- Cools a wall-hung servo driver without a fan and carries nearly all its parts: about 25 W in air at 40 °C, with the metal below 80 °C, where the drive stops. 20,000 a year.
- Datum: the case's front lower left corner; x right, y rearward, z up.
- Case: 178 mm high, end walls up to 2.8 mm thick; M3 screws enter both ends at (x, y) = (14.5, 52), (15, 115), (18, 126.5).
- Power devices face right, on x = 13.5. M3 screws at (y, z) = (72, 43), (72, 81), (72, 148), (85, 99).
- Their front legs, all live, stand at y = 57 to 60, the upper device's only 2.5 mm off the mounting face. All need 3 mm of air.
- Brake resistor, 30 × 100 × 13 mm, on the left: M3 at (102, 25) and (102, 135).
- Wall plate behind, at y = 130.5: M4 at x = 29.5 and 55.5, z = 10 and 168.
- Power board on the right, on seven M3 posts at (y, z) = (30, 24), (30, 116), (30, 165), (78, 24), (78, 116), (106, 13), (106, 165). Thermistor: M3 at (72, 34).
- The resistor's leads pass through the base in an 8 mm hole at (91, 163).
- Two M4 earth screws enter from the front, on y = 22, at x = -4.4, z = 23 and 33.5.
- Room to the left as far as x = -20.

Everything but the holes and one cut runs straight up, the way warm air rises, so this is an extrusion in 6063-T6, sawn to 172 mm to fit between the case's ends.

The base is 5 mm thick. Five fins, 28 mm high at 10 mm pitch, reach out to x = -19.5, and so do the front flange and the rear wall. The resistor takes the place of further fins. The gaps between the fins average 8.3 mm. Nine fins, 14.5 mm high at 6 mm pitch, would have nearly the same area, but gaps of only 4.3 mm, and over 172 mm of height the air in them would warm through. Those fins would shed 3 to 4 W and the whole heatsink, in bare metal, about 12 W, 13 W too little: the drive would stop itself at full load in 40 °C air.

The bar is anodised black before it is sawn and drilled. The threads so stay bare, and earth the wall plate through its screws; the two earth screws need toothed washers, which bite through the layer.

For a 40 K rise, the fins' 5 × 2 × 28 × 172 = 48,000 mm² shed 9 W, at 4.8 W/m²K. The other faces in the open air, 37,000 mm², shed 8 W, at 5.3 W/m²K. The rest, shut in by the case, the power board and the wall plate, shed perhaps 2 W. Radiation from the black surface adds up to 7 W: 9 + 8 + 2 + 7 = 26 W at best. That is too close to 25 W to trust, so a milled sample must first be tested in the case at full load, in 40 °C air and with a panel at x = -20. If it reaches 80 °C, the fins, the flange and the rear wall need room as far as x = -30, which adds 5 W.

Thickened rails give the case screws 10 mm of thread at each end. The front rail reaches y = 55.5, too close to the legs of the lower devices, so it is milled away from z = 33 to 112. A 1 mm relief in the section gives the upper device's legs just over 3 mm of air.

The rear wall, 4.5 mm thick, takes the wall plate's threads.

The part in build123d (millimetres):

```python
"""Heatsink, from a bar anodised black."""

import math
from build123d import *

PITCH = {2.5: 0.45, 3: 0.5, 4: 0.7, 5: 0.8}
CASE_H = 178
CASE_SCREWS = [(14.5, 52), (15, 115), (18, 126.5)]
CASE_THREAD = 10
SINK_LEFT, BASE_X, SINK_FRONT, FRONT_FLANGE_T = -19.5, (8.5, 13.5), 22, 5
FIN_TIP, FIN_Y, FIN_PITCH, FINS, FIN_T = -19.5, 35, 10, 5, (2, 1.4)  # root and tip thickness; closer fins would choke the rising air
BACK_X, BACK_Y, RAIL_D = (-19.5, 66), (126, 130.5), 7
SINK_END = 3
RAIL_GAP, RELIEF_END, RELIEF = (33, 112), 64, 1  # rail and base keep 3 of air from the live legs (IEC 61800-5-1, category III)
EARTH_X, EARTH_Z = -4.4, (23, 33.5)
TAB_SCREWS = [(x, z) for x in (29.5, 55.5) for z in (10, 168)]
SPACERS = [(y, z) for y in (30, 78) for z in (24, 116)]
POSTS = [(30, 165), (106, 165), (106, 13)]
MODULE_AT = (72, 62)
MODULE_HOLES = 38
BRIDGE_AT = (72, 148)
CHOPPER_AT = (85, 99)
RESISTOR_AT = (102, 80)
RESISTOR_HOLES = 110
RESISTOR_WAY = (91, 163)
SENSOR_AT = (72, 34)
BOTTOM = (Align.CENTER, Align.CENTER, Align.MIN)
CUT = Mode.SUBTRACT


def slope(degrees):
    return math.tan(math.radians(degrees))


def row(middle, pitch, count):
    return [middle + (k - (count - 1) / 2) * pitch for k in range(count)]


def outline(corners, plane=Plane.XY):
    """A face through corners (x, y) or (x, y, radius)."""
    area = sum(a[0] * b[1] - a[1] * b[0] for a, b in zip(corners, corners[1:] + corners[:1]))
    with BuildSketch(plane) as face:
        Polygon(*[c[:2] for c in (corners if area > 0 else corners[::-1])], align=None)
        for radius in sorted({c[2] for c in corners if len(c) > 2}):
            spots = [c[:2] for c in corners if c[2:] == (radius,)]
            fillet([v for v in face.vertices() if any(math.dist((v.X, v.Y), p) < 1e-4 for p in spots)], radius)
    return face.sketch


def turned(corners, mode=Mode.ADD):
    """Revolves corners (r, z) or (r, z, radius) about z."""
    revolve(outline(corners, Plane.XZ), Axis.Z, mode=mode)


def block(xs, ys, zs, mode=Mode.ADD):
    with Locations((sum(xs) / 2, sum(ys) / 2, sum(zs) / 2)):
        Box(abs(xs[1] - xs[0]), abs(ys[1] - ys[0]), abs(zs[1] - zs[0]), mode=mode)


def span(middle, width):
    return middle - width / 2, middle + width / 2


def tapped(places, d, thread, drill):
    """Blind tapped holes that run along -z of each place, with the tap drill's point."""
    core = (d - PITCH[d]) / 2
    with BuildPart(mode=Mode.PRIVATE) as hole:
        turned([(0, 0), (d / 2, 0), (d / 2, -thread), (core, -thread), (core, -drill), (0, -drill - core * slope(31))])
    with Locations(*places):
        add(hole.part, mode=CUT)


def facing(point, way):
    return Location(Plane(point, z_dir=way))


RAIL_X = CASE_SCREWS[1][0] + RAIL_D / 2


def heatsink_corners():
    """The extruded section: front flange, fins, base with two screw rails and a relief under the live legs, and the back wall."""
    left, right = BASE_X
    corners = [(SINK_LEFT, SINK_FRONT, 0.5), (SINK_LEFT, SINK_FRONT + FRONT_FLANGE_T, 0.5), (left, SINK_FRONT + FRONT_FLANGE_T, 1)]
    for y in (FIN_Y + k * FIN_PITCH for k in range(FINS)):
        corners += [(left, y - FIN_T[0] / 2, 1), (FIN_TIP, y - FIN_T[1] / 2, 0.6), (FIN_TIP, y + FIN_T[1] / 2, 0.6), (left, y + FIN_T[0] / 2, 1)]
    corner_x, corner_y = CASE_SCREWS[2][0] + RAIL_D / 2, CASE_SCREWS[2][1] - RAIL_D / 2
    corners += [(left, BACK_Y[0], 1), (BACK_X[0], BACK_Y[0], 0.5), (BACK_X[0], BACK_Y[1], 0.5), (BACK_X[1], BACK_Y[1], 0.5), (BACK_X[1], BACK_Y[0], 0.5),
                (corner_x, BACK_Y[0], 1), (corner_x, corner_y, 1.5), (right, corner_y, 1)]
    for _, y in reversed(CASE_SCREWS[:2]):
        relief = [(right, RELIEF_END, 0.4), (right - RELIEF, RELIEF_END, 0.4), (right - RELIEF, y + RAIL_D / 2, 0.5)]
        corners += relief if y < RELIEF_END else [(right, y + RAIL_D / 2, 1)]
        corners += [(RAIL_X, y + RAIL_D / 2, 2), (RAIL_X, y - RAIL_D / 2, 2), (right, y - RAIL_D / 2, 1)]
    return corners + [(right, SINK_FRONT, 0.5)]


MODULE_SCREWS = [(MODULE_AT[0], z) for z in row(MODULE_AT[1], MODULE_HOLES, 2)]
RESISTOR_SCREWS = [(RESISTOR_AT[0], z) for z in row(RESISTOR_AT[1], RESISTOR_HOLES, 2)]
SINK_SCREWS = MODULE_SCREWS + [BRIDGE_AT, CHOPPER_AT]
BASE_TAPS = SPACERS + POSTS + SINK_SCREWS + RESISTOR_SCREWS + [SENSOR_AT]
RESISTOR_WAY_D = 8

with BuildPart() as sink:
    extrude(outline(heatsink_corners(), Plane.XY.offset(SINK_END)), CASE_H - 2 * SINK_END)
    block((BASE_X[1], RAIL_X), span(CASE_SCREWS[0][1], RAIL_D + 3), RAIL_GAP, CUT)
    with BuildSketch(Plane.YZ.offset(BASE_X[1])):
        with Locations(*BASE_TAPS):
            Circle(3 / 2)
        with Locations(RESISTOR_WAY):
            Circle(RESISTOR_WAY_D / 2)
    extrude(amount=BASE_X[0] - BASE_X[1] - 0.5, mode=CUT)
    with Locations(*[facing((EARTH_X, SINK_FRONT, z), (0, 1, 0)) for z in EARTH_Z], *[facing((x, BACK_Y[0], z), (0, 1, 0)) for x, z in TAB_SCREWS]):
        Cylinder(4 / 2, FRONT_FLANGE_T, align=BOTTOM, mode=CUT)
    tapped([facing((x, y, z), (0, 0, way)) for x, y in CASE_SCREWS for z, way in ((SINK_END, -1), (CASE_H - SINK_END, 1))], 3, CASE_THREAD, CASE_THREAD + 2)

result = sink.part
```
